A reducer drives a robot finger's knuckle through a right-angle gear pair, and this is the driving gear. The wheel has 31 teeth of module 0.425, pressure angle 27.5 degrees and profile shift −0.4; the ratio is 31 to 15. From the point where the axes cross, a link's hub fills a radius of 3.8 mm. A bronze bush of 4.00 mm bore has its thrust face at 7.3 mm, 0.2 deep in a 7.7 mm bore, and reaches back to 11.0. The reducer's face is at 11.1 mm, with a 2.52 mm hexagon socket 2.5 mm deep. The peak torque is 1.17 N m for a few seconds, with about 110 N of thrust toward the reducer, in grease. We need 750 a year.

The ratio makes it 15 teeth. I shift their profile by +0.4 to match the wheel, which thickens their roots. They start 4.1 mm from the crossing point, 0.3 clear of the hub.

Teeth, thrust collar, journal and hexagon are one piece, because there is no room for a joint between them. Metal injection moulding forms all of it at once, and 750 a year can carry the mould. The teeth run out into a plain collar 7.45 mm across, which gives the mould a clean parting and spreads the thrust on the bush.

The journal is 3.97 mm, ground after hardening for 0.03 of play. A grinding wheel leaves a radius where the journal meets the collar, so I draw that corner at 0.15, the most that it may be. A sharp edge on the bush's bore would ride on it, and hold the collar at least 0.08 off its seat. So I ask the bush's designer for a chamfer of 0.2 on that edge, which clears the radius. The hexagon stays as moulded at 2.47 across flats, with a pointed lead-in. It is the weakest section in twist: 1,170 / (0.19 × 2.47³) is about 410 MPa of shear. That calls for hardened 16MnCr5, and for a torque test.

The model, in FreeCAD:

```python
"""Bevel pinion large."""

import math
import FreeCAD as App
import Part
from FreeCAD import Vector

SOCKET_AF = 2.5
STUB_POINT = 0.35
MODULE, HUB, WALL_FRONT, WALL_BACK, SOCKET = 0.425, 3.8, 7.1, 11.1, 2.5
JOURNAL_PLAY = 0.03
END_FLOAT = 0.04
PINION_BUSH = (4, 5.5)
JOURNAL_CORNER = 0.15  # the most that the grinding wheel may leave against the collar; the bush's bore needs a chamfer of 0.2 to clear it
COLLAR_SINK = 0.2  # the pinion's collar stands so far in the bore that holds the bush's flange
WHEEL_TEETH, PINION_TEETH, PRESSURE_ANGLE = 31, 15, 27.5
TOOTH_SHIFT, TOOTH_SWELL, BACKLASH, ROOT_CLEARANCE = 0.4, 0.08, 0.16, 0.2  # in modules; the pinion's teeth are thicker by the swell, the wheel's thinner
MOULDED_PLAY = 0.05  # across a hexagon that stays as moulded and quenched
HEX_PLAY = 0.02
Z = Vector(0, 0, 1)


def polar(radius, degrees):
    return (radius * math.cos(math.radians(degrees)), radius * math.sin(math.radians(degrees)))


def cylinder(d, start, end):
    return Part.makeCylinder(d / 2, end - start, Vector(0, 0, start))


def flank(teeth, shift, radius, pressure, backlash):
    """Half the angle that a tooth of module 1 takes up at that radius."""
    involute = lambda a: math.tan(a) - a
    pressure = math.radians(pressure)
    base = teeth / 2 * math.cos(pressure)
    return (math.pi / 2 + 2 * shift * math.tan(pressure) - backlash / 2) / teeth + involute(pressure) - involute(math.acos(min(base / radius, 1)))


def gap_side(teeth, shift, module, radii, pressure, backlash):
    """Points on one flank of a tooth gap, about the pitch point: x outward, y along the pitch line."""
    side = [polar(r, math.degrees(math.pi / teeth - flank(teeth, shift, r, pressure, backlash))) for r in radii]
    return [Vector((u - teeth / 2) * module, v * module, 0) for u, v in side]


def spline(points):
    curve = Part.BSplineCurve()
    curve.interpolate(points)
    return curve.toShape()


def bevel_gap(teeth, shift, module):
    """A gap with involute flanks and a fully round root."""
    start, end, thinner = teeth / 2 + shift - 1, teeth / 2 + shift + 1.2, BACKLASH - 2 * math.copysign(TOOTH_SWELL, shift)
    side = gap_side(teeth, shift, module, [start + (end - start) * (k / 4) ** 1.5 for k in range(5)], PRESSURE_ANGLE, thinner)
    other = [Vector(p.x, -p.y, 0) for p in side]
    return Part.Wire([
        spline(side),
        Part.Arc(side[-1], Vector(side[-1].x + module / 2, 0, 0), other[-1]).toShape(),
        spline(other[::-1]),
        Part.Arc(other[0], Vector((shift - 1 - ROOT_CLEARANCE) * module, 0, 0), side[0]).toShape(),
    ])


def bevel_point(teeth, mate, module, height):
    """(z, radius) of a bevel gear's heel, so many modules above its pitch cone; the apex is the origin."""
    cone = math.atan2(teeth, mate)
    return (module * (mate / 2 - height * math.sin(cone)), module * (teeth / 2 + height * math.cos(cone)))


def bevel_gaps(teeth, mate, module, shift, parting):
    """The tooth gaps, which end at the parting."""
    cone = math.atan2(teeth, mate)
    sections = []
    for size in (0.5, 1.3):
        wire = bevel_gap(teeth / math.cos(cone), shift, module * size)
        wire.Placement = App.Placement(
            Vector(size * module * teeth / 2, 0, size * module * mate / 2),
            App.Rotation(Vector(0, 1, 0), math.degrees(cone)),
        )
        sections.append(wire)
    gap = Part.makeLoft(sections, True, True)
    gap = gap.common(cylinder(4 * module * teeth, 0, parting))
    return [gap.rotated(Vector(0, 0, 0), Z, 360 * k / teeth) for k in range(teeth)]


def hexagon_stub(flats, start, end):
    """A hexagon with a conical lead-in, which enters a reducer."""
    corners = [Vector(*polar(flats / 2 / math.cos(math.pi / 6), 60 * k), start) for k in range(6)]
    stub = Part.Face(Part.makePolygon(corners + corners[:1])).extrude(Z * (end - start))
    point = 0.6 * SOCKET_AF - STUB_POINT
    return stub.common(Part.makeCone(point + end - start, point, end - start, Vector(0, 0, start)))


tip_z, tip_r = bevel_point(PINION_TEETH, WHEEL_TEETH, MODULE, 1 + TOOTH_SHIFT)
face, collar = HUB + 0.3, WALL_FRONT + COLLAR_SINK - END_FLOAT / 2
parting = MODULE * WHEEL_TEETH / 2 + 0.05  # where the teeth end in the thrust collar
shoulder, end = WALL_BACK - 0.05, WALL_BACK + SOCKET - 0.1  # where the journal and the hexagon end
journal_d = PINION_BUSH[0] - JOURNAL_PLAY

pinion = Part.makeCone(tip_r * face / tip_z, tip_r, tip_z - face, Vector(0, 0, face))
pinion = pinion.fuse(cylinder(2 * tip_r, tip_z, collar))
pinion = pinion.fuse(cylinder(journal_d, collar, shoulder))
corner = [
    e for e in pinion.Edges
    if isinstance(e.Curve, Part.Circle)
    and abs(e.CenterOfMass.z - collar) < 1e-4
    and abs(e.Curve.Radius - journal_d / 2) < 1e-4
]
pinion = pinion.makeFillet(JOURNAL_CORNER, corner)
pinion = pinion.fuse(hexagon_stub(SOCKET_AF - (MOULDED_PLAY - HEX_PLAY), shoulder, end))
pinion = pinion.cut(bevel_gaps(PINION_TEETH, WHEEL_TEETH, MODULE, TOOTH_SHIFT, parting))

result = pinion
Part.show(result)
```
